- Turns a piston's stroke into the motion of three gripper jaws, 120° apart: 9.53 mm up opens each by 8 mm, and down closes it.
- Datum: axis and the underside of the arms, at the lower end of travel.
- Jaws: each has an inclined T-slot, 40° from the axis, leaning inward as it rises. Its floor meets z 0 at radius 20.2. It is 8 wide and 2.6 deep, with 2.3 mm lips and a 4 mm throat. The jaw's underside is at z 2.6, the tops of the lips at z 15.1.
- Housing: pocket floor at z −0.4, pockets 10 wide out to radius 20.5; cover at z 18.1.
- Bush: 12 mm bore, z −14.9 to −4.9. Rod seal at z −2.9.
- Piston: 12 mm pilot with its floor at z −29.9, held by an M6 screw that enters 21 mm.
- Pull: up to 2.1 kN, shared by the jaws.
- It goes in from above, past the jaws.
- Greased; a cycle every few seconds.

One piece, arms and rod together, keeps the ramps true to the guide. It is 16MnCr5, turned, milled into three arms, case-hardened, and ground on the rod and both sides of each hook.

- Each arm is 7.2 wide and 8.2 high and ends in a T-head 2.56 thick on a 3.2 mm web. The face pushes the jaw out and the back pulls it in, with 0.04 of play in the slot.
- At full pull a hook carries about 1090 N square to its ramp, friction not counted. Over some 7.3 mm of contact the web sees 47 MPa.
- At the top of its stroke the wedge reaches z 17.7, just below the cover.
- Radii of 10 mm join the arms. Lead-ins of 0.4 under the heads help them into the slots.
- The rod is 11.96 mm for the bush, with a grinding relief under the arms and a long chamfer to pass the seal.
- Its M6 thread is 23 deep, for 21 mm of screw.

The model, in FreeCAD:

```python
"""Wedge hook."""

import FreeCAD as App
import Part
from FreeCAD import Vector
from math import radians, tan

JAWS = (270, 30, 150)                           # directions of the jaws
JAW_STROKE = 8
RAMP = 40                                       # wedge ramps, from the axis
RATIO = tan(radians(RAMP))                      # jaw travel over piston travel
PISTON_STROKE = JAW_STROKE / RATIO
THREAD_EDGE = 0.2
LEAD = 0.5                                      # lead-in chamfers
CORE = {2.5: 2.05, 3: 2.5, 4: 3.3, 5: 4.2, 6: 5, 8: 6.8}        # tap drills of ISO metric coarse threads
BODY_H = 41
SLOT_DEPTH = 15.5
SLOT_Z = BODY_H - SLOT_DEPTH
POCKET_DEPTH = 3
POCKET_Z = SLOT_Z - POCKET_DEPTH
COLLAR_Z = 7.5
BUSH_BORE = 12
POT_H = 16
FLANGE_T = 5
SEAM_Z = POT_H + FLANGE_T
POT_FLOOR = 3.5
ARMS = tuple((a - JAWS[0]) % 360 for a in JAWS)  # one for each jaw
WEDGE_D, WEDGE_H, WEDGE_GAP = 36, 8.2, 0.4
WEDGE_Z = SEAM_Z + POCKET_Z + WEDGE_GAP
HEAD_W, WEB_W, ARM_FILLET = 7.2, 3.2, 10
HEAD_X = 20.2                                   # where the face of a T-head meets z = 0
HOOK_GROOVE, HOOK_PLAY, LIP_T = 2.6, 0.04, 2.3  # square to the ramp, between ground faces
HEAD_T, BACK_GROOVE = HOOK_GROOVE - HOOK_PLAY, LIP_T + 0.3
HOOK_FILLET = 0.5
HOOK_LEAD = 0.4
ROD_D, ROD_LEAD = BUSH_BORE - 0.04, 1.5
RELIEF_D, RELIEF_W = 11.4, 1.2                  # grinding relief
ROD_THREAD, ROD_THREAD_DEPTH, ROD_DRILL_DEPTH = 6, 23, 26
HUB_H = SEAM_Z + COLLAR_Z - POT_FLOOR - PISTON_STROKE           # height of the piston's hub, which stops on a collar of the housing
PILOT_DEPTH = 5
ROD_L = WEDGE_Z - (POT_FLOOR + HUB_H - PILOT_DEPTH)
ORIGIN, UP = Vector(0, 0, 0), Vector(0, 0, 1)


def prism(points, direction):
    """A solid swept from a closed polygon."""
    return Part.Face(Part.makePolygon(points + points[:1])).extrude(direction)


def tapped_hole(size, thread_depth, drill_depth, mouth):
    """A blind thread with a chamfered mouth, upward from that point."""
    chamfer = Part.makeCone(size / 2 + THREAD_EDGE, size / 2, THREAD_EDGE, mouth)
    thread = Part.makeCylinder(size / 2, thread_depth, mouth)
    drill = Part.makeCylinder(CORE[size] / 2, drill_depth, mouth)
    return chamfer.multiFuse([thread, drill])


r, rod = WEDGE_D / 2, ROD_D / 2

# three arms, with a lead-in under their ends
points = []
for a in ARMS:
    turn = App.Rotation(UP, a)
    points += [turn.multVec(Vector(x, y, 0)) for x, y in (
        (HEAD_W / 2 / tan(radians(60)), -HEAD_W / 2), (WEDGE_D, -HEAD_W / 2), (WEDGE_D, HEAD_W / 2))]
wedge = prism(points, Vector(0, 0, WEDGE_H))
inner = [e for e in wedge.Edges if e.CenterOfMass.distanceToLine(ORIGIN, UP) < HEAD_W]
wedge = wedge.makeFillet(ARM_FILLET, inner)
disc = Part.makeCone(r - HOOK_LEAD, r, HOOK_LEAD).fuse(
    Part.makeCylinder(r, WEDGE_H - HOOK_LEAD, Vector(0, 0, HOOK_LEAD)))
wedge = wedge.common(disc)

# on each arm a ramp, two grooves that leave a T-head on a web, and lead-ins under the head's sides
ramp = App.Placement(Vector(HEAD_X, 0, 0), App.Rotation(Vector(0, 1, 0), -RAMP)).toMatrix()
face = Part.makeBox(WEDGE_H, 2 * HEAD_W, 4 * WEDGE_H, Vector(0, -HEAD_W, -2 * WEDGE_H))
cutters = [face.transformed(ramp)]
for y in (-WEB_W / 2 - HEAD_W / 2, WEB_W / 2):
    groove = Part.makeBox(BACK_GROOVE, HEAD_W / 2, 4 * WEDGE_H,
                          Vector(-HEAD_T - BACK_GROOVE, y, -2 * WEDGE_H))
    groove = groove.makeFillet(HOOK_FILLET, [e for e in groove.Edges if e.BoundBox.ZLength > WEDGE_H])
    cutters.append(groove.transformed(ramp))
for y in (-HEAD_W / 2, HEAD_W / 2):
    x = HEAD_X - 2 * HEAD_T
    cutters.append(prism([Vector(x, y + HOOK_LEAD, 0), Vector(x, y, HOOK_LEAD),
                          Vector(x, y - HOOK_LEAD, 0), Vector(x, y, -HOOK_LEAD)],
                         Vector(2 * HEAD_T, 0, 0)))
for a in ARMS:
    for cutter in cutters:
        wedge = wedge.cut(cutter.rotated(ORIGIN, UP, a))

# rod, with a lead-in for its seal and the thread of the piston screw
end = Vector(0, 0, -ROD_L)
wedge = wedge.multiFuse([
    Part.makeCone(rod - LEAD, rod, ROD_LEAD, end),
    Part.makeCylinder(rod, ROD_L - ROD_LEAD - RELIEF_W, Vector(0, 0, ROD_LEAD - ROD_L)),
    Part.makeCylinder(RELIEF_D / 2, RELIEF_W, Vector(0, 0, -RELIEF_W)),
])
wedge = wedge.cut(tapped_hole(ROD_THREAD, ROD_THREAD_DEPTH, ROD_DRILL_DEPTH, end))

result = wedge.removeSplitter()
Part.show(result)
```
